This part carries the flight electronics of a six-rotor spraying craft across an opening in its top plate. The flight controller senses motion, so its support must not resonate with the rotors.

Origin: centre of the opening, on the plate's upper face; y runs fore and aft.

- Units, stuck on with foam tape: 48 x 72 mm, 87 g, at the centre; 54 x 38 mm, 41 and 45 g, centred at y = ±64.
- Support: two lands, 54 mm wide, solid from 84 to 98 mm either side of the centre, with M3 threads at x = ±21, y = ±90.
- The opening is 68 mm wide at y = ±75 and wider toward the middle; its edges there run at 30° to the x axis.
- Free depth below the plate's upper face: 15 mm, but 8 mm within x = ±25, above the battery leads.
- Blade beat in hover: 96 to 122 Hz. The first resonance must lie above it.
- Low mass. 100 a year.

The first resonance sets the shape. A flat strip, 62 x 2 mm, has a second moment of 41 mm⁴. With 0.24 kg on a 180 mm span it would resonate near 70 Hz, too low. So I bend a flange down along each side, 14 mm high over all, which gives about 1,800 mm⁴ even across a window. With the give of plate and screws I estimate 150 Hz, still to be tested.

The flanges hang in the opening and are 150 mm long, ending where it narrows to 68 mm, so they clear it by 3 mm a side, measured along x. Its edges slant there, and the nearest gap, at the flanges' end corners, is 1.5 mm. The web runs on to 192 mm, and its ends lie on the lands under four M3 screws.

The material is 2 mm aluminium sheet, laser cut and bent. Under each unit a window 34 mm wide saves mass and leaves a band all round for the tape.

CAD program (CadQuery, mm):

```python
"""Deck. Its ends lie on the top plate, z = 0, and its flanges hang in that plate's opening."""

import cadquery as cq

CLEAR = {3: 3.4, 4: 4.5, 5: 5.5}  # clearance holes
WINDOW_CORNER = 6
DECK_W, DECK_L, DECK_T, DECK_BEND = 62, 192, 2, 2  # a channel, whose first mode lies above the blades' beat
DECK_FLANGE_H, DECK_FLANGE_L = 14, 150
DECK_WINDOW_W, DECK_WINDOWS = 34, ((-62, 22), (0, 56), (62, 22))  # y and length, one under each unit
DECK_SCREWS = [(x, y) for x in (-21, 21) for y in (-90, 90)]


def rounded_plate(width, length, r):
    """A plate of the deck's thickness with rounded corners, standing on z = 0."""
    return (
        cq.Workplane("XY")
        .rect(width, length)
        .extrude(DECK_T)
        .edges("|Z")
        .fillet(r)
    )


def deck_web():
    """The web, between the bends."""
    return (
        rounded_plate(DECK_W - 2 * (DECK_BEND + DECK_T), DECK_L, 4)
        .faces(">Z")
        .workplane(origin=(0, 0, DECK_T))
        .pushPoints(DECK_SCREWS)
        .hole(CLEAR[3])
    )


half, t, low = DECK_W / 2, DECK_T, DECK_T - DECK_FLANGE_H
inner, outer = DECK_BEND, DECK_BEND + t
channel = (
    cq.Workplane("XZ", origin=(0, DECK_FLANGE_L / 2, 0))
    .moveTo(half, low)
    .lineTo(half, t - outer)
    .tangentArcPoint((-outer, outer))
    .lineTo(outer - half, t)
    .tangentArcPoint((-outer, -outer))
    .lineTo(-half, low)
    .lineTo(t - half, low)
    .lineTo(t - half, -inner)
    .tangentArcPoint((inner, inner))
    .lineTo(half - t - inner, 0)
    .tangentArcPoint((inner, -inner))
    .lineTo(half - t, low)
    .close()
    .extrude(DECK_FLANGE_L)
)

result = channel.union(deck_web())
for y, long in DECK_WINDOWS:
    result = result.cut(rounded_plate(DECK_WINDOW_W, long, WINDOW_CORNER).translate((0, y, 0)))
```
